A glass lifter carries seven loose ballast plates, 147 kg in all, on each side of its central tower, and something must keep them from hopping out or toppling on rough ground. The plates stand on the chassis floor, each stack 181 mm thick with its gaps, and each plate has a 32 mm eye. These eyes line up with 22 mm holes in the tower's two cheeks, whose outer faces are 100 mm apart, and in the two chassis sides, whose inner faces are 532 mm and outer faces 572 mm apart. Allow for a jolt of 1 g on the plates. The crew must be able to free them with one spanner from outside, and nothing may stand more than 15 mm proud of the sides. Yearly need: 150, for outdoor use.

One straight bar through all the eyes holds both stacks, and slides out sideways when the plates have to come off. It is sawn from 20 mm round S235 and zinc plated, since paint would scrape off in the holes. The 22 mm holes leave 2 mm of play, enough to pass four plates in a welded chassis.

Each stack can load the middle 181 mm of a span of 216 mm between tower and side. A 1 g jolt gives 1.44 kN × (216 mm / 4 − 181 mm / 8) = 45 N m, or about 58 MPa in a 20 mm bar, so mild steel is enough.

A bolt and a washer in each end of the bar would stand only 9.4 mm proud, but miss the need for one spanner: the round bar is loose in its holes and turns with the bolt, so a second spanner must hold the bolt at the far end. Instead, a 60 × 30 × 6 mm strap covers each outer hole, hung from an M10 × 20 bolt in a tapped hole in the chassis side, 30 mm above the bar; it stands 12.4 mm proud. The designer of the chassis sides is asked for the two tapped holes and for the straps, zinc plated, each with an 11 mm hole 15 mm from its top.

The bar is 568 mm long, 4 mm less than the chassis is wide, so that the straps lie flat. An M10 thread 22 mm deep in each end takes a strap's bolt, screwed in by hand, to draw the bar out.

CAD program (OpenSCAD, mm):

```openscad
// Weight rod.

$fn = 96;

PITCH = 1.5;  // of the M10 thread
HALF = 286;
WEIGHT_ROD = 20;
STRAP_GAP = 2;  // from each end to the strap over its hole
BAR_THREAD = 22;
eps = 0.01;

diameter = WEIGHT_ROD;
length = 2 * (HALF - STRAP_GAP);
thread = 10;

// A drilled hole with the point that a 118 degree drill leaves.
module blind(diameter, depth) {
    rotate_extrude()
        polygon([
            [0, -eps],
            [diameter / 2, -eps],
            [diameter / 2, depth],
            [0, depth + 0.3 * diameter]
        ]);
}

// A blind thread, with its core hole three pitches deeper.
module tapped(size, pitch, depth) {
    blind(size - pitch, depth + 3 * pitch);
    translate([0, 0, -eps])
        cylinder(d = size, h = depth + eps);
}

difference() {
    cylinder(d = diameter, h = length, center = true);
    for (side = [0, 1])
        mirror([0, 0, side])
            translate([0, 0, -length / 2])
                tapped(thread, PITCH, BAR_THREAD);
}
```
